A drone's sprung landing leg, a flat strip 52 mm wide fore and aft, is held to the curved belly by an M5 screw at each side, and this piece gives it a level bearing there. Taking the screw axis and the level of the bearing face as datum, the belly lies 2 mm above it at 7 mm inboard, 3.2 mm at the axis and 4.9 mm at 7 mm outboard, and runs straight fore and aft; inside the skin a block 40 mm long backs it up. In a hard landing each seat takes 330 N while the strip tilts up to 7 degrees across it, on a 3 mm rubber cushion; it works in rain and mud, and 200 are needed a year.

The seat has to turn a curved belly into a level face and still let the strip tilt, because a strip that flexes between its seats stores more of the landing's energy. So it is narrow: 14 mm across. At 7 degrees the strip's movement at the seat's edge is 7 x tan 7° = 0.9 mm, which a 3 mm cushion can take. A 40 mm wide seat would ask for 2.5 mm.

Length is 40 mm, to match the block inside. The pressure is then 330 N over about 536 mm², or 0.6 MPa. The upper face follows the belly with a 0.1 mm glue gap, so the thickness grows from about 2 to 5 mm. Sintered nylon gives this wedge directly and stands up to wet and knocks. A 5.5 mm hole clears the screw.

CAD program (OpenSCAD, mm):

```openscad
// Leg seat, right side: x outboard, y forward, z up. The screw axis stands at x = 60, y = 0 and the bearing face lies at z = -151.

$fn = 96;
eps = 0.01;

BOND = 0.1;
// fuselage section at the leg: half width, keel, height of the widest line, fullness below it
HULL_HALF = 110;
HULL_KEEL = -152;
HULL_MID = -35;
HULL_BELOW = 4;
HULL_DRAFT = 0.026;  // slope from the centre seam
LEG_TOP = -154;
LEG_BOLT_X = 60;
LEG_HOLE = 5.5;
LEG_SEAT = [14, 40];
LEG_CUSHION = 3;

// Height of the belly at x, from the centre seam to the widest line.
function hull_height(x) =
    HULL_MID - (HULL_MID - HULL_KEEL - HULL_DRAFT * x)
        * pow(1 - pow(x / HULL_HALF, HULL_BELOW), 1 / HULL_BELOW);

// The right half of the fuselage section, below its widest line.
module belly() {
    polygon(concat(
        [for (x = [0 : 0.5 : HULL_HALF]) [x, hull_height(x)]],
        [[0, HULL_MID]]
    ));
}

// Round a leg screw, between the belly's curve and the level z.
module leg_profile(wide, gap, z) {
    difference() {
        translate([LEG_BOLT_X - wide / 2, z])
            square([wide, 10]);
        offset(delta = gap)
            belly();
    }
}

difference() {
    rotate([90, 0, 0])
        linear_extrude(LEG_SEAT[1], center = true)
            leg_profile(LEG_SEAT[0], BOND, LEG_TOP + LEG_CUSHION);
    translate([LEG_BOLT_X, 0, LEG_TOP])
        cylinder(d = LEG_HOLE, h = 40, center = true);
}
```
